The thumb presses this cap to work a pipette's plunger. It covers the plunger's head and a lock nut inside it.

Heights are from the underside of the head:
- the head is round, 16.6 mm across at 0 and 16.0 mm at its rim, 5.8 mm up; the rim is 12.6 mm in bore, and the nut stays below it;
- the shaft under the head is 10.2 mm across;
- at the bottom of the stroke the handle comes within 4.9 mm below the head.

Requirements:
- carry 30 N from the thumb;
- stay on in use, yet pull off by hand, without tools, for access to the nut;
- bear 70% ethanol and steam at 121 °C;
- 20,000 a year.

The thumb's 30 N should go straight into the head, so the cap's roof rests on the rim. The roof is 1.1 mm thick at the middle of a 0.4 mm dish, which centres the thumb.

PP takes the steam and is elastic enough for a snap that is used again and again. Three beads, each 20° long, reach 0.15 mm under the head. Their 25° ramps let them ride back over its edge when the cap is pulled. Elsewhere the skirt stands about 0.1 mm clear of the head, so it can give. It is 0.9 mm thick at the flats.

Beads this low strip off a plain mould core, and the mould needs no slides. The outside has ten facets, 19.6 mm over the corners, for fingers to pull on. The skirt ends 1.2 mm below the head, well clear of the handle.

The model, in CadQuery:

```python
"""Cap. It pulls off: its thin skirt stands clear of the stem's head, and gives as three ramped beads ride over it.
Z = 0 is the skirt's foot, 1.2 mm below the underside of the head. CAP_Z and HEAD_Z count from the foot of the pipette's handle."""

from math import radians, tan
import cadquery as cq

DRAFT = 0.5
PLAY = 0.2  # a side, between mouldings that slide
FIT = 0.1  # a side, between mouldings that sit
TIGHT = 0.05  # a side, by which a rib that beds in is larger than its seat
CAP_Z = 135
CAP_H = 8.5
CAP_R = 9.8
CAP_FACETS = 10
DISH_R, DISH_DEEP = 70, 0.4
HEAD_Z = 136.2
HEAD_D = 16.6
HEAD_TOP_D = 16
HEAD_H = 5.8
BEAD, BEAD_RAMP, BEAD_ARC, BEADS = 0.15, 25, 20, 3

r, head_z, slope = HEAD_D / 2, HEAD_Z - CAP_Z, tan(radians(BEAD_RAMP))
crest_z = head_z + TIGHT - BEAD / slope
cap = (
    cq.Workplane("XY")
    .transformed(rotate=(0, 0, 90))
    .polygon(CAP_FACETS, 2 * CAP_R)
    .extrude(CAP_H, taper=DRAFT)
    .faces(">Z")
    .edges()
    .fillet(0.8)
)
cap = cap.cut(cq.Workplane("XY", origin=(0, 0, CAP_H + DISH_R - DISH_DEEP)).sphere(DISH_R))
cap = cap.cut(cq.Workplane(obj=cq.Solid.makeCone(r + BEAD, HEAD_TOP_D / 2 + FIT, head_z + HEAD_H)))

bead = (
    cq.Workplane("XZ")
    .polyline([(r + PLAY, 0), (r - BEAD, crest_z - FIT), (r - BEAD, crest_z), (r + PLAY, crest_z + (BEAD + PLAY) / slope)])
    .close()
    .revolve(BEAD_ARC, (0, 0, 0), (0, 1, 0))
)
for k in range(BEADS):
    cap = cap.union(bead.rotate((0, 0, 0), (0, 0, 1), k * 360 / BEADS))

result = cap
```
